- Sealing seat round the open top of a welded vacuum vessel, under a removable lid.
- Datum: its front edge, flush with the vessel's front. The vessel's walls are 6.35 thick, 714 apart inside; the front wall starts at 0, the back wall's inner face lies at 662.
- Lid: 776 x 694, 8 thick, flat below. 22 bolts M8 x 16 stand 11 in from its edge, seven each along front and back, six along each side, corners shared.
- Seal: silicone cord, 5 thick.
- Through the opening pass a lining, 703 wide, from 86 to 658 back, and a fibre mouth whose front comes down at 39.
- Frame uprights stand 790 apart.
- Vacuum presses the lid down with 47 kN; 0.2 bar of overpressure lifts it with 9.4 kN.
- The vessel is craned by four of the bolt holes, under 1.6 kN each.
- 60 a year.

A seal groove that crosses a weld may leak, so the rim is one ring, laser cut from 19.05 S355 plate. Welding distorts it, so it is milled to 18 afterwards.

Outside it matches the lid, 776 x 694, and leaves 7 to each upright. A land of 31 gives an opening of 714 x 632. The lining passes with 5.5 a side, and the mouth clears the front land by 8.

The groove is 6.6 wide and 3.8 deep. It squeezes the cord by 1.2 in 5, or 24%, and is 78% full, so the rubber has somewhere to go while lid and rim meet metal to metal. It runs inside the bolts, with 5.9 of metal between.

The 22 threads are blind, 14 deep. The front row lies over the vessel's inside, and through holes there would leak past the seal. Overpressure puts only 9400 / 22 = 430 N on each bolt.

The part in CadQuery (millimetres):

```python
"""Lid rim. Its origin is the middle of its underside; the front edge lies at y = -347."""

import cadquery as cq

OPENING_R = 5
LID, LID_LAND, LID_EDGE, LID_BOLTS, LID_TAPPED = (776, 694), 31, 11, (7, 6), 14
LID_RIM_T = 18
CORD_GROOVE = (6.6, 3.8)
CORD_WALL = 3.5
CORD_R = 10


def grid(dx, dy, nx=2, ny=2):
    return [((i - (nx - 1) / 2) * dx, (j - (ny - 1) / 2) * dy) for i in range(nx) for j in range(ny)]


def bolt_ring(plate, edge, count):
    """Evenly spaced places round the rim of a rectangular plate."""
    w, h = plate[0] - 2 * edge, plate[1] - 2 * edge
    return [(x, y) for x, y in grid(w / (count[0] - 1), h / (count[1] - 1), *count) if abs(x) > w / 2 - 1 or abs(y) > h / 2 - 1]


def rounded_plate(w, h, radius, t):
    return cq.Workplane("XY").rect(w, h).extrude(t).edges("|Z").fillet(radius)


def band(w, h, radius, wide, t):
    """A rectangular ring round an opening w x h."""
    return rounded_plate(w + 2 * wide, h + 2 * wide, radius + wide, t).cut(rounded_plate(w, h, radius, t))


def open_frame(size, land, t):
    opening = rounded_plate(size[0] - 2 * land, size[1] - 2 * land, OPENING_R, t)
    return rounded_plate(*size, OPENING_R, t).cut(opening)


def cord_line(size, land):
    """Width, height and corner radius of a seal groove's inner wall."""
    inset = land - CORD_WALL
    return size[0] - 2 * inset, size[1] - 2 * inset, CORD_R


def grooved_rim(size, land, t):
    groove = band(*cord_line(size, land), *CORD_GROOVE)
    return open_frame(size, land, t).cut(groove.translate((0, 0, t - CORD_GROOVE[1])))


result = (
    grooved_rim(LID, LID_LAND, LID_RIM_T)
    .copyWorkplane(cq.Workplane("XY", origin=(0, 0, LID_RIM_T)))
    .pushPoints(bolt_ring(LID, LID_EDGE, LID_BOLTS))
    .hole(8, LID_TAPPED)  # M8, blind; they take eye bolts on washers to lift the vessel
)
```
